Two columns hold the bridge of a bench dispenser; 600 a year, one piece for both sides. Datum: x outwards from the inner face, y back from the deck's front edge, z up from the bench.

- Base plate, z 161.6 to 177.5: M8 at y 420, 472, 520; 6 mm dowels, 7.5 proud, at y 446, 496; all at z 169.5.
- Beam, z 516.5 to 667.5: at y 416.4, M8 at z 528.5, 656.5; like dowels at z 582.5, 602.5.
- Tray, z 41: M6 from below, y 430, 515.
- Covers, inside y 398.5 to 545.5, x to 26.6, z to 668.5: M4 front and rear at z 221, 501, on top at y 435, 536; M5 in front at z 560.5, 624.5.

Edge screws lie at x 6.35. Five leads, up to 5 mm, cross at y 434 to 462, z 112, climb outside, and return at y 493 to 531, z 630 to 648. Side force: 65 N. The inner face stays in view.

Sideways stiffness decides the thickness. Between base plate and beam 339 mm stand free. A plate 12.7 × 146.6 mm has I = 25,000 mm⁴, so the pair gives 24EI/L³, about 1,060 N/mm, and 65 N moves the bridge 0.06 mm. Going down to the tray gives each column a second hold, 128 mm below the base plate's bolts.

The column is routed from aluminium plate, 627.4 mm high, and anodised gold for the visible face. It leaves 13.9 mm under the cover for the leads, which pass through two slots of 60 × 32 mm. Both slots lie outside the free length, so they don't weaken it.

The M8 holes are 9 mm. The dowel holes are reamed to 6.03 mm right through, so the column slides on and off and the dowels alone set its place. The edge threads are M4, M5 and M6, drilled in jigs.

The part in build123d (millimetres):

```python
"""Column. The origin is the middle of its foot, at x 6.35, y 471.8, z 41 from the brief's datum; the axes run the same way."""

from build123d import *

UP = (0, 0, 1)
DOWN = (0, 0, -1)
RIGHT = (1, 0, 0)
FRONT = (0, -1, 0)
BACK = (0, 1, 0)
STANDING, HANGING = (Align.CENTER, Align.CENTER, Align.MIN), (Align.CENTER, Align.CENTER, Align.MAX)
SIDES = (-1, 1)
SHEET = 1.52
THICK = 3.04
PITCH = {3: 0.5, 4: 0.7, 5: 0.8, 6: 1, 8: 1.25}
TAP_DRILL = {3: 2.5, 4: 3.3, 5: 4.2, 6: 5, 8: 6.8}
CLEAR = {3: 3.4, 4: 4.5, 5: 5.5, 6: 6.6, 8: 9, 10: 11}
ALLOWANCE = 0.35  # between the column's rear edge and the cover, for coat and bending
DOWEL_L = {4: 10, 6: 20}
SLIP = {d: d + 0.03 for d in DOWEL_L}  # reamed holes that the dowels slide into
DEPTH = 547
BASE_Z = 38
DECK_Z = 179
FLOOR_Z = BASE_Z + THICK
PLATE_Z = DECK_Z - SHEET
PLATE_T = 15.88
WEB_X = 200
WEB_Y = 210
PORTAL_W, COLUMN_Y, COLUMN_T = 477, 397, 12.7
COLUMN_X, COLUMN_D = (PORTAL_W + COLUMN_T) / 2, DEPTH - COLUMN_Y - 2 * SHEET - ALLOWANCE
BRIDGE_Z = 592.5
BEAM_Y = 408.5
COVER_W = 155
TOP_Z = BRIDGE_Z + COVER_W / 2


def frame(origin, z, x=None):
    return Location(Plane(origin, x_dir=x, z_dir=z))


def facing(way, points):
    return [frame(p, way) for p in points]


def on(parent, places):
    return [parent * p for p in places]


def within(parent, places):
    return on(parent.inverse(), places)


def below(places, depth):
    return [p * Pos(0, 0, -depth) for p in places]


def both_sides(x, points):
    return [frame((s * x, y, z), (s, 0, 0)) for s in SIDES for y, z in points]


def side_of(places, side):
    return [p for p in places if p.position.X * side > 0]


COLUMNS = [Pos(s * COLUMN_X, COLUMN_Y + SHEET + COLUMN_D / 2, FLOOR_Z) for s in SIDES]
WEB_YS = [WEB_Y + k * 160 for k in (-1, 0, 1)]
TRAY_SCREWS = facing(DOWN, [(s * WEB_X, y, BASE_Z) for s in SIDES for y in WEB_YS] + [(s * COLUMN_X, y, BASE_Z) for s in SIDES for y in (430, 515)])
PLATE_BOLTS = both_sides(PORTAL_W / 2 + COLUMN_T, [(y, PLATE_Z - PLATE_T / 2) for y in (420, 472, 520)])
PLATE_DOWELS = both_sides(PORTAL_W / 2, [(y, PLATE_Z - PLATE_T / 2) for y in (446, 496)])
BEAM_BOLTS = both_sides(PORTAL_W / 2 + COLUMN_T, [(BEAM_Y + PLATE_T / 2, BRIDGE_Z + s * 64) for s in SIDES])
BEAM_DOWELS = both_sides(PORTAL_W / 2, [(BEAM_Y + PLATE_T / 2, BRIDGE_Z + s * 10) for s in SIDES])
COLUMN_SCREWS = [frame((s * COLUMN_X, y, z), way) for s in SIDES for y, way in ((COLUMN_Y, FRONT), (DEPTH, BACK)) for z in (221, 501)]
END_BLOCK_SCREWS = facing(FRONT, [(s * COLUMN_X, COLUMN_Y - 8, BRIDGE_Z + k * 32) for s in SIDES for k in SIDES])
ROOF_SCREWS = facing(UP, [(s * COLUMN_X, y, TOP_Z) for s in SIDES for y in (435, 536)])


def drill(places, d, depth, above=0, mode=Mode.SUBTRACT):
    with Locations(*below(places, -above)):
        Cylinder(d / 2, depth + above, align=HANGING, mode=mode)


def tap(places, d, depth):
    """A blind tapped hole, drilled three pitches deeper than its thread."""
    drill(places, d, depth)
    drill(places, TAP_DRILL[d], depth + 3 * PITCH[d])


def slip(places, d, through):
    """The reamed holes that dowels, standing at the places, slide into."""
    drill(places, SLIP[d], 0, through)


def slots(places, length, width, depth, turn=0):
    for place in places:
        with BuildSketch(Plane(place)) as slot:
            SlotOverall(length, width, turn)
        extrude(slot.sketch, -depth, mode=Mode.SUBTRACT)


own, height = COLUMNS[1], TOP_Z - SHEET - FLOOR_Z
with BuildPart() as column:
    Box(COLUMN_T, COLUMN_D, height, align=STANDING)
    drill(within(own, side_of(PLATE_BOLTS + BEAM_BOLTS, 1)), CLEAR[8], COLUMN_T)
    slip(within(own, side_of(PLATE_DOWELS + BEAM_DOWELS, 1)), 6, COLUMN_T)
    slots(within(own, [frame((COLUMN_X + COLUMN_T / 2, y, z), RIGHT, BACK) for y, z in ((446, 120), (505, 640))]), 60, 32, COLUMN_T)  # cable ways
    tap(within(own, below(side_of(TRAY_SCREWS[6:], 1), THICK)), 6, 15)
    tap(within(own, below(side_of(COLUMN_SCREWS + ROOF_SCREWS, 1), SHEET)), 4, 8)
    tap(within(own, below(side_of(END_BLOCK_SCREWS, 1), 8 + SHEET)), 5, 12.5)

result = column.part
```
